- Covers the reduction gears under one arm of a toy quadcopter, and comes off for gear repairs.
- Datum: rotor axis at the arm's flat underside, z up, +x away from the body.
- Arm: two 1.7 mm locating holes at a radius of 9.3 mm, 45 degrees either side of +x; a boss for a 1.4 mm tapping screw at x -16.5.
- Cooling slots in the arm, to stay open: x -20 to -13, from 3.3 to 5.3 mm either side of the centre line.
- Gear: 14.4 mm across, turning about the axis; the shaft's head below it, 3.2 mm across, reaches z -4.95.
- Pinion: 3.9 mm across at x -8.6, down to z -3.25.
- No working load beyond knocks and handling; it must be light.
- 400,000 a year.

Only one screw is wanted for a piece that owners remove, so two 1.5 mm pins on the outboard side locate the cup and the screw holds the inboard side. All of it draws straight from a two-part mould in PP, with 0.8 mm walls.

The bowl is 21.8 mm across and 6.6 mm deep, which leaves 0.85 mm under the shaft's head. Its lower edge is rounded at 4.5 mm. The pinion stands too near the bowl's rim, so a shallower blister reaches out around it, with 0.75 mm below the pinion.

The screw ear is 5.5 mm wide and so passes between the two cooling slots without covering them. It is 2.4 mm thick: the screw's head sinks into a counterbore and bears on 1.2 mm of plastic.

The part in CadQuery (millimetres):

```python
"""Pod cup."""

import math
import cadquery as cq

DRAFT = 0.7
ARM_FLOOR = -6.2
CUP_R, CUP_Z, CUP_EDGE, CUP_WALL = 10.9, -12.8, 4.5, 0.8
BLISTER_D, BLISTER_Z, EAR_D, EAR_H = 7, -11, 5.5, 2.4
CUP_PIN_R = 9.3
CUP_PIN_ANGLE = 45
PIN_D = 1.5
SMALL_SCREW = (1.4, 4, 2.7, 1.2)
SCREW_PLAY = 0.3
SEAT = 1.2
SMALL_WELL_D = 2.9
CUP_SCREW_X = -16.5
MODULE = 0.3
PINION_TEETH = 11
GEAR_TEETH = 46
MOTOR_X = -(MODULE * (PINION_TEETH + GEAR_TEETH) / 2 + 0.05)
SLOPE = math.tan(math.radians(DRAFT))


def boss(d, tip, root, x=0, y=0):
    """A drafted pin, boss or cored hole: d across at the height tip, wider toward root."""
    height = abs(root - tip)
    way = cq.Vector(0, 0, 1 if root > tip else -1)
    return cq.Workplane(obj=cq.Solid.makeCone(d / 2, d / 2 + SLOPE * height, height, cq.Vector(x, y, tip), way))


def dowel(d, root, tip, x=0, y=0):
    """A moulded locating pin with a lead-in."""
    outline = [(0, root), (d / 2, root), (d / 2 - 0.02, tip - 0.3), (d / 2 - 0.25, tip), (0, tip)]
    return turned(outline).translate((x, y, 0))


def oval(x0, x1, d, tip, root):
    """A drafted boss with round ends about x0 and x1: d wide at the height tip."""
    root_d = d + 2 * SLOPE * abs(root - tip)
    return (
        cq.Workplane("XY", origin=((x0 + x1) / 2, 0, tip))
        .slot2D(x1 - x0 + d, d)
        .workplane(offset=root - tip)
        .slot2D(x1 - x0 + root_d, root_d)
        .loft(ruled=True)
    )


def turned(outline):
    """A body of revolution about z from its (radius, height) outline."""
    return cq.Workplane("XZ").polyline(outline).close().revolve(360, (0, 0), (0, 1))


def cup_pins():
    return [(CUP_PIN_R * math.cos(math.radians(CUP_PIN_ANGLE)), side * CUP_PIN_R * math.sin(math.radians(CUP_PIN_ANGLE))) for side in (-1, 1)]


def cup_body(wall=0):
    r = CUP_R - wall
    floor = CUP_Z - ARM_FLOOR + wall
    cup = turned([(0, 0), (r, 0), (r - 0.5, floor), (0, floor)]).faces("<Z").edges().fillet(CUP_EDGE - wall)
    blister = (
        oval(MOTOR_X, MOTOR_X + 4, BLISTER_D - 2 * wall, BLISTER_Z - ARM_FLOOR + wall, 0)
        .faces("<Z").edges().fillet(1.5 - wall)
    )  # clears the pinion
    return cup.union(blister)


room = cup_body(CUP_WALL)
for x, y in cup_pins():
    room = room.cut(boss(PIN_D + 0.9, 0.5, CUP_Z, x, y))

part = cup_body().union(oval(CUP_SCREW_X, MOTOR_X, EAR_D, -EAR_H, 0)).cut(room)
for x, y in cup_pins():
    part = part.union(dowel(PIN_D, 0, 1.5, x, y))
part = (
    part
    .cut(boss(SMALL_SCREW[0] + SCREW_PLAY, -EAR_H, 1, CUP_SCREW_X))
    .cut(boss(SMALL_WELL_D, -SEAT, -EAR_H - 1, CUP_SCREW_X))
)

result = part
```
